This carrier joins a 2.5-inch drive to the plastic front of a hot-swap tray. Datum: x rearward from the tray's front, y left of centre, z up from its underside; mm.
- Drive: 69.6 to 70.1 wide, 100.45 long, connector end at x 138; M3 holes at x 47.4 and 124, z 3.5. Countersunk heads 4.8 across, sunk.
- Bay: 77.5 wide; guides 11 high left, 13.5 right.
- Front: bears at x 24.58; 2.2 screws at y ±28.5, z 11; floor notch 6.7 wide at y 0.
- Spring, 4.2 across, ends at x 26.3, y −27.85, z 6.
- Two 1.2 square light pipes: y −36.55, z 7.8 and 10.6, to x 133.5; inward to y −35.1 ahead of x 37.5.
- Soft pads: x 62.7 and 107.2, z 4.2; necks 8.7 × 2.6, caps 9.7 × 3.6; flanges 16 × 5 against the drive, sunk 0.5 into the rails.
- Shield fingers at both sides: z 2 to 5.6, to x 28.
- Air: z 1.8 to 12.8, y −23.5 to −14.1, −10.9 to −1.5 and 1.5 to 25.5.
- Latch pawl, y −12.5: its pivots, 2.2 across, lie in slots of the front that are open to the rear; the frame shuts them.
- Connector force 40 N; 200,000 a year.

The drive leaves 3.7 a side in the bay. Rails 3.15 thick use most of it and still sink the screw heads. I cast the frame in zinc, because grooves, stepped slots and countersinks then come out of one die.

The rails are 70.1 apart and end at x = 138. The left is 10.5 high and the right 13.1, to suit the guides. The low left rail also lets a slide of the tilted die pass over it and form the pipes' grooves in the right rail's inner face. The sides have 6.3 degrees of draft for this. Two tabs over each groove, 0.75 thick, keep the pipes in.

The cross wall is 2.9 thick at its foot, with three air windows, a blind cup for the spring and a tongue 6.5 wide that centres the front. Gussets tie it to the rails and end at x = 35.5, 2 short of the drive. The front drive holes are oblong by 2 to take up length errors.

The model, in FreeCAD:

```python
"""Frame."""

import FreeCAD as App
import Part
from FreeCAD import Vector
from math import radians, sin, tan

WIDTH, HEIGHT, DEPTH = 76.4, 15.5, 24.5  # of the plastic front
SIDE = WIDTH / 2
EDGE, PLAY = 0.4, 0.2
CAST_DRAFT = 1.5
SLIDE_DRAFT = 6.3
CAST_LEAN = tan(radians(CAST_DRAFT))
STRIP_T = 0.08
AIR_R = 0.8
AIR_PITCH = (4.9, 3.8)
AIR_Z = 7.3
AIR_ROWS = 3
AIR_FIELDS = [(-18.8, 2), (-6.2, 2), (13.5, 5)]  # y and columns of each field of vents in the shield; the cross wall has a window behind each field
LENGTH, DRIVE_GAP = 138, 70.1
INNER = DRIVE_GAP / 2
RAIL_T = SIDE - INNER
HOLE_X, HOLE_Z = (LENGTH - 90.6, LENGTH - 14), 3.5
HOLE_D, SINK_D, HOLE_FLOAT = 3.3, 5.5, 2
LEFT_H, RIGHT_H = 10.5, 13.1
TIP_X, TINE_X, LEFT_TAPER, TIP_R, TIP_LEAD = 133.5, 137.2, 2.4, 3, 1
LEFT_BEVEL = 0.6
RIGHT_TIP = [(TINE_X, 2.6), (TINE_X, 6.7), (TIP_X, 6.9), (TIP_X, 8.4), (TINE_X, 8.1), (LENGTH, 9.2), (TINE_X, 10.3),
             (TIP_X, 10), (TIP_X, 11.3), (TINE_X, 11.5), (TINE_X, 12.8), (135.5, RIGHT_H)]  # notches in line with the pipes
WALL_X, WALL_BACK = DEPTH + STRIP_T, 27.5
GUSSET_Y, GUSSET_X = -32.4, (30.3, 35.5)
PIPE_WINDOW, FINGER_WINDOW = (DEPTH - 1, 38.2, 6.65, 11.75), (WALL_BACK, 36.2, 2, 6)  # x0, x1, z0, z1
RELIEF, RELIEF_DEPTH = (DEPTH - 1, 28.7, 1.7, 5.8), 2  # the side fingers' tips sink into it
TONGUE_W = 6.5
TONGUE_L = 1.5
TONGUE_T = 1.1
FIXINGS, FIXING_D = [(-28.5, 11), (28.5, 11)], 2.5  # y, z of the housing screws
PAD_X, PAD_Z = (62.7, 107.2), 4.2
NECK = (8.7, 2.6)
CAP = (9.7, 3.6)
CAP_SUNK = 0.9
PAD_POCKET = (16.8, 5.4)
PAD_SUNK = 0.5
PAD_TAPER = 30
BRIDGE_X, BRIDGE_SLOT_L = (63.4, 107.7), 7
PIPE = 1.2
GROOVE = 1.5
BRIDGE_L = 6.7
BRIDGE_T = 0.75
PIPE_Z = (10.6, 7.8)
JOG_X = (25, 37.5)
COLUMN_Y = -33.2
SLANT_Y = -22.7
LATCH_Z = 6
BUTTON_Y = (COLUMN_Y + PLAY, SLANT_Y)
PUSH_Y = sum(BUTTON_Y) / 2
SEAT_X = 19.1
SPRING_L = 7.2
CUP_D = 4.8


def outline(points, r=0, rounded=()):
    """A closed wire through the points; the corners whose indices are in rounded get the radius r."""
    points = [Vector(x, y, 0) for x, y in points]
    corners = []
    for i, p in enumerate(points):
        if i in rounded:
            back = (points[i - 1] - p).normalize()
            ahead = (points[(i + 1) % len(points)] - p).normalize()
            half = back.getAngle(ahead) / 2
            inward = (back + ahead).normalize()
            run = r / tan(half)
            corners.append((p + back * run, p + inward * (r / sin(half) - r), p + ahead * run))
        else:
            corners.append((p,))
    edges = []
    for last, corner in zip(corners[-1:] + corners, corners):
        edges.append(Part.LineSegment(last[-1], corner[0]).toShape())
        if len(corner) == 3:
            edges.append(Part.Arc(*corner).toShape())
    return Part.Wire(edges)


def span(u0, u1, v0, v1, r=0):
    return outline([(u0, v0), (u1, v0), (u1, v1), (u0, v1)], r, range(4) if r else ())


def slot(x, y, length, d):
    """The length is between the centres of the ends."""
    x0, x1, r = x - length / 2, x + length / 2, d / 2
    return Part.Wire([
        Part.LineSegment(Vector(x0, y - r, 0), Vector(x1, y - r, 0)).toShape(),
        Part.Arc(Vector(x1, y - r, 0), Vector(x1 + r, y, 0), Vector(x1, y + r, 0)).toShape(),
        Part.LineSegment(Vector(x1, y + r, 0), Vector(x0, y + r, 0)).toShape(),
        Part.Arc(Vector(x0, y + r, 0), Vector(x0 - r, y, 0), Vector(x0, y - r, 0)).toShape(),
    ])


def prism(points, direction):
    return Part.Face(Part.makePolygon(points + points[:1])).extrude(direction)


def side_plane(y):
    """A plane in x and z, which extrudes toward -y."""
    return App.Placement(Vector(0, y, 0), App.Rotation(Vector(1, 0, 0), 90))


def drafted(outlines, plane, depth, draft=SLIDE_DRAFT):
    """Extrude outlines, which shrink by the draft and keep their corners sharp."""
    solids = []
    for near in outlines:
        far = near.makeOffset2D(-abs(depth) * tan(radians(draft)), 2)
        solid = Part.makeLoft([near, far.translated(Vector(0, 0, depth))], True, True)
        solid.Placement = plane
        solids.append(solid)
    return solids


def round_holes(points, d, plane, depth, draft=SLIDE_DRAFT):
    """Cones of diameter d on the plane, which narrow by the draft."""
    end_r = d / 2 - abs(depth) * tan(radians(draft))
    axis = plane.Rotation.multVec(Vector(0, 0, 1 if depth > 0 else -1))
    return [Part.makeCone(d / 2, end_r, abs(depth), plane.multVec(Vector(x, y, 0)), axis) for x, y in points]


def top_edges(shape):
    """The highest edges of the outer side faces"""
    edges = [e for e in shape.Edges if abs(e.CenterOfMass.y) > SIDE - 0.01]
    top = max(e.CenterOfMass.z for e in edges)
    return [e for e in edges if e.CenterOfMass.z > top - 0.01]


def wall_section():
    return [(WALL_X, 0), (WALL_BACK, 0), (WALL_BACK - HEIGHT * CAST_LEAN, HEIGHT), (WALL_X, HEIGHT)]


def pipe_grooves():
    """The two grooves in the right rail's inner face, broken by the bridges that keep the pipes in"""
    ends = [JOG_X[1]]
    for x in BRIDGE_X:
        ends += [x - BRIDGE_L / 2, x + BRIDGE_L / 2]
    ends.append(TIP_X + 0.5)
    grooves = [span(x0, x1, z - GROOVE / 2, z + GROOVE / 2) for z in PIPE_Z for x0, x1 in zip(ends[::2], ends[1::2])]
    return drafted(grooves, side_plane(-INNER - BRIDGE_T - GROOVE), -BRIDGE_T - GROOVE, -SLIDE_DRAFT)


def pad_pockets(side):
    """In the inner face of the left (1) or right (-1) rail; the right ones run from its lower edge into the groove, round the bridges"""
    pockets = []
    for x, bridge in zip(PAD_X, BRIDGE_X):
        if side > 0:
            pockets.append(slot(x, PAD_Z, PAD_POCKET[0] - PAD_POCKET[1], PAD_POCKET[1]))
        else:
            x0, x1 = x - PAD_POCKET[0] / 2, x + PAD_POCKET[0] / 2
            top = PIPE_Z[1] - PIPE / 2
            foot = BRIDGE_L / 2 - 2 * PAD_SUNK
            foot_z = PAD_Z + PAD_POCKET[1] / 2
            pockets.append(outline([(x0, -PAD_SUNK), (x1, -PAD_SUNK), (x1, top), (bridge + foot, top),
                                    (bridge + foot, foot_z), (bridge - foot, foot_z), (bridge - foot, top), (x0, top)]))
    return drafted(pockets, side_plane(side * INNER), -side * PAD_SUNK, PAD_TAPER)


def gusset(height):
    lean = height * tan(radians(SLIDE_DRAFT + 0.5))
    section = prism(
        [Vector(WALL_X, -INNER, 0), Vector(WALL_X, GUSSET_Y, 0), Vector(WALL_X, GUSSET_Y - lean, height),
         Vector(WALL_X, -INNER, height)],
        Vector(GUSSET_X[1] - WALL_X, 0, 0),
    )
    return prism(
        [Vector(WALL_X, -INNER, 0), Vector(WALL_X, GUSSET_Y, 0), Vector(GUSSET_X[0], GUSSET_Y, 0),
         Vector(GUSSET_X[1], -INNER, 0)],
        Vector(0, 0, height),
    ).common(section)


def drive_holes(d, plane, depth, draft):
    """The front hole is oblong."""
    oblong = slot(HOLE_X[0], HOLE_Z, HOLE_FLOAT, d)
    return drafted([oblong], plane, depth, draft) + round_holes([(HOLE_X[1], HOLE_Z)], d, plane, depth, draft)


# Rails; their unlike heights key the tray in its bay
right = outline([(WALL_X, 0), (TIP_X - 2, 0), *RIGHT_TIP, (WALL_X, RIGHT_H)], TIP_R, (1, 2))
right_rail = drafted([right], side_plane(-INNER), RAIL_T)[0]
right_rail = right_rail.makeFillet(EDGE, top_edges(right_rail))
left = outline(
    [(WALL_X, 0), (TIP_X, 0), (LENGTH, LEFT_TAPER), (LENGTH, LEFT_H - LEFT_TAPER), (TIP_X, LEFT_H), (WALL_X, LEFT_H)],
    TIP_R / 3,
    (2, 3),
)
left_rail = drafted([left], side_plane(INNER), -RAIL_T)[0]
left_rail = left_rail.makeChamfer(LEFT_BEVEL, top_edges(left_rail))
tip = prism(
    [Vector(TIP_X + 0.5, SIDE, 0), Vector(LENGTH, SIDE - TIP_LEAD, 0), Vector(LENGTH, SIDE, 0)],
    Vector(0, 0, HEIGHT),
)
right_rail = right_rail.cut(tip.mirror(Vector(0, 0, 0), Vector(0, 1, 0)))
left_rail = left_rail.cut(tip)

# Cross wall, with a gusset to each rail; in the right one the pipes step inward
wall = prism([Vector(x, SIDE, z) for x, z in wall_section()], Vector(0, -2 * SIDE, 0))
wall = wall.makeFillet(EDGE, top_edges(wall))
frame = wall.multiFuse([
    right_rail,
    left_rail,
    gusset(RIGHT_H),
    gusset(LEFT_H).mirror(Vector(0, 0, 0), Vector(0, 1, 0)),
]).removeSplitter()

# Its air windows and screw holes, the spring's cup and the tongue
wall_plane = App.Placement(Vector(WALL_X, 0, 0), App.Rotation(Vector(1, 1, 1), 120))
for y, columns in AIR_FIELDS:
    half_w = (columns * AIR_PITCH[0] - PLAY) / 2
    half_h = (AIR_ROWS * AIR_PITCH[1] - 2 * PLAY) / 2
    air = span(y - half_w, y + half_w, AIR_Z - half_h, AIR_Z + half_h, AIR_R)
    frame = frame.cut(drafted([air], wall_plane, WALL_BACK - WALL_X, CAST_DRAFT))
frame = frame.cut(round_holes(FIXINGS, FIXING_D, wall_plane, WALL_BACK - WALL_X, CAST_DRAFT))
frame = frame.cut(round_holes([(PUSH_Y, LATCH_Z)], CUP_D, wall_plane, SEAT_X + SPRING_L - WALL_X))
tongue = Part.makeBox(TONGUE_L, TONGUE_W, TONGUE_T, Vector(WALL_X - TONGUE_L, -TONGUE_W / 2, 0))
frame = frame.fuse(tongue).removeSplitter()

# Windows through the gussets
for side, window in ((-1, PIPE_WINDOW), (-1, FINGER_WINDOW), (1, FINGER_WINDOW)):
    frame = frame.cut(drafted([span(*window)], side_plane(side * SIDE), side * (SIDE + GUSSET_Y)))

# Light pipe grooves, and the slots through which the die forms their bridges
frame = frame.cut(pipe_grooves())
bridge_slots = [
    span(x - BRIDGE_SLOT_L / 2, x + BRIDGE_SLOT_L / 2, z - GROOVE / 2, z + GROOVE / 2) for x in BRIDGE_X for z in PIPE_Z
]
frame = frame.cut(drafted(bridge_slots, side_plane(-INNER - BRIDGE_T), RAIL_T, -SLIDE_DRAFT))

# On both sides: the finger's relief, the pads' pockets and stepped slots, and the drive's countersunk holes
for side in (1, -1):
    relief = span(*RELIEF)
    frame = frame.cut(drafted([relief], side_plane(side * (SIDE - RELIEF_DEPTH)), -side * RELIEF_DEPTH, -SLIDE_DRAFT))
    frame = frame.cut(pad_pockets(side))
    for y, (length, width) in ((INNER + PAD_SUNK, NECK), (SIDE - CAP_SUNK, (CAP[0] + PLAY, CAP[1] + PLAY))):
        slots = [slot(x, PAD_Z, length - width, width) for x in PAD_X]
        frame = frame.cut(drafted(slots, side_plane(side * y), -side * RAIL_T, -SLIDE_DRAFT))
    frame = frame.cut(drive_holes(HOLE_D, side_plane(side * INNER), -side * RAIL_T, -SLIDE_DRAFT))
    frame = frame.cut(drive_holes(SINK_D, side_plane(side * SIDE), side * (SINK_D - HOLE_D) / 2, 45))

result = frame
Part.show(result)
```
